Under each hind foot of a hopping toy dog sits a small wheel that may roll forward only. The same piece serves left and right, 400,000 a year.

All widths are from the wheel's middle plane.
- Axle: a fixed 2 mm steel pin between cheeks at ±4.1 mm.
- Tyre: soft, 16 mm outside, 4.4 mm wide, bore 11.65 mm. It must not creep sideways into the pawl.
- Pawl: a blade from 2.7 to 3.9 mm on the toy's left side of the wheel, in both feet. Its square tip reaches in to 4.2 mm from the axis, directly above the axle.
- One hop is about 5 mm. A landing may roll the wheel back by no more than half of that.
- Loads: 25 N on the axle when a child leans on the toy; 4 N from the pawl.
- Household floors, some dust, light grease.

Half a hop is 2.5 mm at the tread, and π × 16/2.5 gives 20 ratchet teeth. They stand on one face between radii 4.1 and 5 mm, with radial locking flanks and sloping backs, and end 3.8 mm from the middle plane. The pawl's blade overlaps them by 1.1 mm.

The rim is 12 mm across, which stretches the tyre 3% and grips it. A 13.4 mm flange, 0.6 mm thick, keeps the tyre off the pawl.

PA6 suits a greased bore on a steel pin, and moulding forms ratchet, rim and hub at once. The wheel is cored from the far side to a rim of about 1.4 mm and a web of 1.2 mm behind the ratchet. The ratchet is solid to the hub, so the floor there is 2.5 mm thick in all, and this sets the cooling time. A hub 7.8 mm long fills the foot's gap with 0.2 mm at each end, so the wheel stays upright. The bore is 2.2 mm.

The part in build123d (millimetres):

```python
"""Wheel. The tyre's hub, with the ratchet that lets it roll forward only; a flange keeps the tyre off the pawl."""

import math
from build123d import *

def sin(angle):
    return math.sin(math.radians(angle))


def cos(angle):
    return math.cos(math.radians(angle))


def polar(at, reach, angle):
    return at[0] + reach * cos(angle), at[1] + reach * sin(angle)


DRAFT = 0.75
LEAST_DRAFT = 0.6
WHEEL_D = 16
TYRE = (2, 5)
WHEEL_HALF = 3.9
RATCHET_TEETH = 20
RATCHET_R = (4.1, 5)
WHEEL_FLANGE = 0.6
WHEEL_BORE = 2.2
PIN = 2
FAR = 60  # past any piece


def post(at, d, z0, z1, draft=DRAFT):
    """A round post, d across at z0, that widens by its draft toward z1."""
    base, high = Plane((*at, z0), (1, 0, 0), (0, 0, z1 - z0)), abs(z1 - z0)
    if not draft:
        return Solid.make_cylinder(d / 2, high, base)
    return Solid.make_cone(d / 2, d / 2 + high * sin(draft) / cos(draft), high, base)


rim, half, pitch = WHEEL_D - 2 * TYRE[0], TYRE[1] / 2, 360 / RATCHET_TEETH
with BuildPart() as wheel:
    add([post((0, 0), rim, half, -half, -LEAST_DRAFT), post((0, 0), rim + 1.4, half, half - WHEEL_FLANGE, 0)])
    with BuildSketch(Plane.XY.offset(half)):
        Polygon(*(polar((0, 0), r, 90 + k * pitch) for k in range(RATCHET_TEETH) for r in RATCHET_R), align=None)
    extrude(amount=WHEEL_HALF - half - 0.1)
    add(post((0, 0), rim - 2.8, half - 1.2, -half - 1), mode=Mode.SUBTRACT)
    add([post((0, 0), PIN + 2.2, z, half) for z in (WHEEL_HALF, -WHEEL_HALF)])
    add(post((0, 0), WHEEL_BORE, -FAR, FAR, 0), mode=Mode.SUBTRACT)

result = wheel.part
```
